Between a robot's tool flange and the deck of its gripper we need a neck. Heights are from the deck's top.

The underside of a round aluminium mounting flange lies at 169 mm, square above the deck. The flange has a 60 mm hole in its middle. Six M10 screws on a 160 mm circle go up into it from below, with heads 16 mm across, and a long key must reach them past the neck. A cable and an air hose come down through the hole and must leave toward the back, close above the deck, through a 50 mm plastic bush. The neck carries 4 kN of pull and 1 kN m of bending. Deck and flange are weldable aluminium. We make 300 a year, and weight counts.

Cables run inside and bending comes from every side, so a round tube is the natural neck. I saw it from 6061-T6, 120 mm outside with 8 mm walls, and weld it to flange and deck.

The screw heads reach in to a radius of 72 mm. A tube radius of 60 leaves 12 mm for the weld and the key. The 104 mm bore is wider than the flange's 60 mm hole, so nothing catches the cables.

The cable window is the weakest place: there 1 kN m over a section modulus of about 47,000 mm³ gives 21 MPa, and the pull adds under 2. That is low enough for aluminium softened by welding.

The length is 169 mm. One 50 mm window is milled through the back wall, centred 34 mm above the deck. Its lower edge is 9 mm up, which leaves a closed ring of metal for the deck weld.

The part in FreeCAD (millimetres):

```python
"""Mount tube."""

import FreeCAD as App
import Part
from FreeCAD import Vector

TRUNNION_BORE = 50
FRAME_TOP = -194
DECK_T = 10
DECK_Z = FRAME_TOP + DECK_T
MOUNT_T, MOUNT_TUBE = 15, (120, 8)

MOUNT_L, MOUNT_WINDOW = -MOUNT_T - DECK_Z, (TRUNNION_BORE, 34)

tube = Part.makeCylinder(MOUNT_TUBE[0] / 2, MOUNT_L)
bore = Part.makeCylinder(MOUNT_TUBE[0] / 2 - MOUNT_TUBE[1], MOUNT_L)
window = Part.makeCylinder(MOUNT_WINDOW[0] / 2, 100, Vector(0, 0, MOUNT_WINDOW[1]), Vector(-1, 0, 0))
tube = tube.cut(bore).cut(window)

result = tube
Part.show(result)
```
